- This ring holds a buoy's plastic float up against the lid, and is the face on which the buoy stands ashore. 20 a year.
- Datum: the stand's flat top, z = 0, and the buoy's axis.
- A 219.1 mm tube passes through the middle.
- The float's underside, 370 mm across, lies at z = 23 mm and moves 1.8 mm up or down with temperature.
- A sponge gasket, 250 mm inside, 292 mm outside and 10 mm thick, goes between ring and float. It must be squeezed to 7 mm, and pushes with about 900 N.
- Three 16 mm steel rods come down at radius 160 mm, at 38°, 158° and 278°. Their last 10.5 mm has flats 13 mm apart. Each ends in a 30 mm washer and M10 screw, 8.9 mm deep together. The rods must not turn.
- Proof load: 2,700 N up on one rod.
- Sea water, −10 to 50 °C.

Acetal neither corrodes nor takes up much water, and 20 a year suits milling from plate.

The ring is 20 mm thick, which leaves 3 mm under the float, more than its 1.8 mm of movement. A groove 4 mm deep brings the gasket's room to 7 mm and keeps it in place.

Each rod's flats sit in a 13.3 mm wide slot, so the rod cannot turn. Its round 16 mm part cannot drop through. The slot is 22 mm long radially, to forgive small errors of position: its round ends leave the corners of the flats 1.1 mm each way. A 20 mm slot would leave them only 0.09 mm, and milled 0.05 mm too narrow it would jam the rod.

From below, pockets 31 mm wide and 10 mm deep hide washer and screw, so the ring stands flat. A 10 mm web remains above the pocket, except for 1.5 mm at its inner edge, where the groove thins it to 6 mm. At 2,700 N the washer bears on 452 mm² of it, or 6.0 MPa, low for acetal.

The 221 mm bore clears the tube by about 1 mm all round. The 376 mm outside covers the float's foot, and the upper edges are chamfered 2 mm.

The model, in FreeCAD:

```python
"""Clamp ring."""

import math
import FreeCAD as App
import Part
from FreeCAD import Vector

CLAMP_D, CLAMP_T, CLAMP_EDGE = 376, 20, 2
CLAMP_BORE = 221
GASKET_D = 292
GASKET_BORE = 250
GASKET_GROOVE = 4
ROD_R = 160
ROD_ANGLES = (38, 158, 278)
ROD_SLOT = (22, 13.3)  # its round ends clear the corners of the rod's flats by 1.1
ROD_POCKET_D = 31
ROD_POCKET_DEPTH = 10


def polar(r, angle):
    return Vector(r * math.cos(math.radians(angle)), r * math.sin(math.radians(angle)), 0)


def slot_prism(length, width, height):
    r = width / 2
    x = length / 2 - r
    wire = Part.Wire([
        Part.LineSegment(Vector(-x, -r, 0), Vector(x, -r, 0)).toShape(),
        Part.Arc(Vector(x, -r, 0), Vector(x + r, 0, 0), Vector(x, r, 0)).toShape(),
        Part.LineSegment(Vector(x, r, 0), Vector(-x, r, 0)).toShape(),
        Part.Arc(Vector(-x, r, 0), Vector(-x - r, 0, 0), Vector(-x, -r, 0)).toShape(),
    ])
    return Part.Face(wire).extrude(Vector(0, 0, height))


ROD_PLACES = [polar(ROD_R, a) for a in ROD_ANGLES]

ring = Part.makeCylinder(CLAMP_D / 2, CLAMP_T).cut(Part.makeCylinder(CLAMP_BORE / 2, CLAMP_T))
top_edges = [e for e in ring.Edges if abs(e.CenterOfMass.z - CLAMP_T) < 0.001]
ring = ring.makeChamfer(CLAMP_EDGE, top_edges)

groove_base = Vector(0, 0, CLAMP_T - GASKET_GROOVE)
groove = Part.makeCylinder(GASKET_D / 2, GASKET_GROOVE, groove_base).cut(
    Part.makeCylinder(GASKET_BORE / 2, GASKET_GROOVE, groove_base)
)
ring = ring.cut(groove)

slot = slot_prism(*ROD_SLOT, CLAMP_T)
for angle, place in zip(ROD_ANGLES, ROD_PLACES):
    ring = ring.cut(slot.rotated(Vector(0, 0, 0), Vector(0, 0, 1), angle).translated(place))
    ring = ring.cut(Part.makeCylinder(ROD_POCKET_D / 2, ROD_POCKET_DEPTH, place))

result = ring
Part.show(result)
```
